This piece ties the front castors of a station robot to its frame; one per robot, 20 a year. With x forward from the robot's middle and y sideways, 40 mm square legs with M8 threads stand on it at x 265 and 320, y ±205. Castor plates, 100 × 85 mm, sit flat under it at x 320, y ±205, with M8 holes 80 × 60 apart and up to 1 kN each. An anti-tip bracket hangs below by M8 screws at x 284 and 358, y ±45, and has holes for two 8 mm dowels at x 321, y ±45; its rollers, at x 450, may carry 1 kN in all. A tray flange hangs below too (M5; x 248, y ±45), and four shelf mounts stand on top (M4; x 255 and 325, y ±155). Side-light carriers lie against y ±345, with M6 screws at x 260 and 300, 42 mm above the underside. The end cover bears on it at x 372 and needs the corners beyond x 340, y ±320.

One bent plate can reach all these neighbours, so I laser-cut it from 8 mm aluminium 5052-H32 and bend both ends up 58 mm to meet the side lights. The inside bend radius is 12 mm.

With the robot on its rollers, each side brings 500 N in at y 45, which is 140 mm from the leg's face. That is 70 N·m. Less four holes, the 144 mm width has 1,205 mm³, so bending is 58 MPa. Twisting from the overhanging rollers adds about 26 MPa of shear. Leg corners may see 110 MPa (estimate); the alloy yields near 190.

The leg screws are countersunk from below, so the castor plates lie flat over them. Tray, mount and light screws get threads in the plate, which saves nuts in places that are hard to reach. Two 8 mm reamed holes at x 321 take dowels that locate the anti-tip bracket. The front corners are cut away for the end cover's sides.

The part in build123d (millimetres):

```python
"""Front bridge."""

import math
from build123d import *

BASE_Y = 345
RAIL_L, RAIL_Y = 680, 205
LEG_PAIR = (265, 320)  # two legs over each castor take a sill's blow as a couple
BRIDGE_T, BRIDGE_R, BRIDGE_END, BRIDGE_EDGE, BRIDGE_CORNER = 8, 12, 58, 372, 320
FRONT_BRIDGE = (228, BRIDGE_EDGE)
BRIDGE_SCREWS = {"front": [(260, 197), (300, 197)], "rear": [(-300, 183), (-272, 183)]}  # x and height above the floor, in the bent ends; the plate's underside, z = 0 here, is 155 above the floor at the front
FRONT_CASTOR = dict(x=320, y=RAIL_Y, z=155, d=125, w=37, h=155, plate=(100, 85, 3), holes=(80, 60, 9), trail=38, hub=44, axle=10, race=64, race_h=11)
ANTI_TIP_X = (270, BRIDGE_EDGE)
ANTI_TIP_EDGE = 14
ANTI_TIP_SCREW_Y = 45
DOWEL_D = 8
ANTI_TIP_SCREWS = [(x, s * ANTI_TIP_SCREW_Y) for x in (ANTI_TIP_X[0] + ANTI_TIP_EDGE, ANTI_TIP_X[1] - ANTI_TIP_EDGE) for s in (1, -1)]
ANTI_TIP_PINS = [(sum(ANTI_TIP_X) / 2, s * ANTI_TIP_SCREW_Y) for s in (1, -1)]
TRAY_SCREWS = {"front": [(248, -45), (248, 45)], "rear": [(x, y) for y in (100, -100) for x in (-333, -260)]}
MOUNTS = [(x, y) for x in (255, 325) for y in (-155, 155)]


def castor_holes(c):
    return [(c["x"] + i * c["holes"][0] / 2, s * c["y"] + j * c["holes"][1] / 2) for s in (1, -1) for i in (-1, 1) for j in (-1, 1)]


ACROSS = Plane((0, 0, 0), (0, 0, 1), (0, 1, 0))  # along +y; points on it are (z, x)
FRONT_LEGS, REAR_LEGS = ([(end * x, s * RAIL_Y) for s in (1, -1) for x in LEG_PAIR] for end in (1, -1))


def boss(d, low, high, at=((0, 0),), on=Plane.XY, mode=Mode.ADD):
    with Locations(*[on.location * Pos(x, y, (low + high) / 2) for x, y in at]):
        Cylinder(d / 2, high - low, mode=mode)


def bore(d, low, high, at=((0, 0),), on=Plane.XY):
    boss(d, low, high, at, on, Mode.SUBTRACT)


def block(xs, ys, zs, corner=0, on=Plane.XY, mode=Mode.ADD):
    with BuildSketch(on.offset(zs[0])) as sketch:
        with Locations((sum(xs) / 2, sum(ys) / 2)):
            size = abs(xs[1] - xs[0]), abs(ys[1] - ys[0])
            RectangleRounded(*size, corner) if corner else Rectangle(*size)
    extrude(sketch.sketch, zs[1] - zs[0], dir=on.z_dir, mode=mode)


def pocket(xs, ys, zs, corner=0, on=Plane.XY):
    block(xs, ys, zs, corner, on, Mode.SUBTRACT)


def folded(points, t, radii, plane=Plane.XZ):
    """The section of a bent sheet: points run along one face, the metal lies to their left, and radii are the inside radii at the corners."""
    face = [Vector(*p) for p in points]
    ways = [(b - a).normalized() for a, b in zip(face, face[1:])]
    lefts = [Vector(-w.Y, w.X) for w in ways]
    mitres = [lefts[0], *((a + b) / (1 + a.dot(b)) for a, b in zip(lefts, lefts[1:])), lefts[-1]]
    other = [p + m * t for p, m in zip(face, mitres)]
    with BuildSketch(plane) as sketch:
        with BuildLine():
            Polyline(*face, *other[::-1], close=True)
        make_face()
        for k, r in enumerate(radii, 1):
            inner, outer = (other, face) if ways[k - 1].cross(ways[k]).Z > 0 else (face, other)
            for corner, radius in ((inner[k], r), (outer[k], r + t)):
                fillet(sketch.vertices().sort_by_distance(corner)[0], radius)
    return sketch.sketch


def countersink(d, clear, at, on, depth):
    """For an ISO 10642 screw whose head lies flush with the plane."""
    with Locations(*[on.location * Pos(*p) for p in at]):
        CounterSinkHole(clear / 2, 1.12 * d, depth, 90)


def bridge(section, xs, castor, legs, end):
    """A plate under the legs, bent up at the side to carry the side lights. The end cover's ribs bear on its outer edge."""
    outer = math.copysign(1, castor["x"])
    with BuildPart() as plate:
        extrude(folded(section, BRIDGE_T, [BRIDGE_R] * (len(section) - 2), Plane.YZ.offset(xs[0])), xs[1] - xs[0], dir=(1, 0, 0))
        for s in (-1, 1):  # room for the end cover's sides
            pocket((outer * RAIL_L / 2, outer * RAIL_L), (s * BRIDGE_CORNER, s * 2 * BASE_Y), (0, BRIDGE_END), 4)
        bore(9, 0, BRIDGE_T, castor_holes(castor))
        countersink(8, 9, [(x, -y) for x, y in legs], Plane((0, 0, 0), (1, 0, 0), (0, 0, -1)), BRIDGE_T)
        bore(5, 0, BRIDGE_T, TRAY_SCREWS[end])
        bore(6, -BASE_Y, BASE_Y, [(z - castor["z"], x) for x, z in BRIDGE_SCREWS[end]], ACROSS)
    return plate.part


with BuildPart() as plate:
    add(bridge([(-BASE_Y, BRIDGE_END), (-BASE_Y, 0), (BASE_Y, 0), (BASE_Y, BRIDGE_END)], FRONT_BRIDGE, FRONT_CASTOR, FRONT_LEGS, "front"))
    bore(4, 0, BRIDGE_T, MOUNTS)
    bore(9, 0, BRIDGE_T, ANTI_TIP_SCREWS)
    bore(DOWEL_D, 0, BRIDGE_T, ANTI_TIP_PINS)  # H7

result = plate.part
```
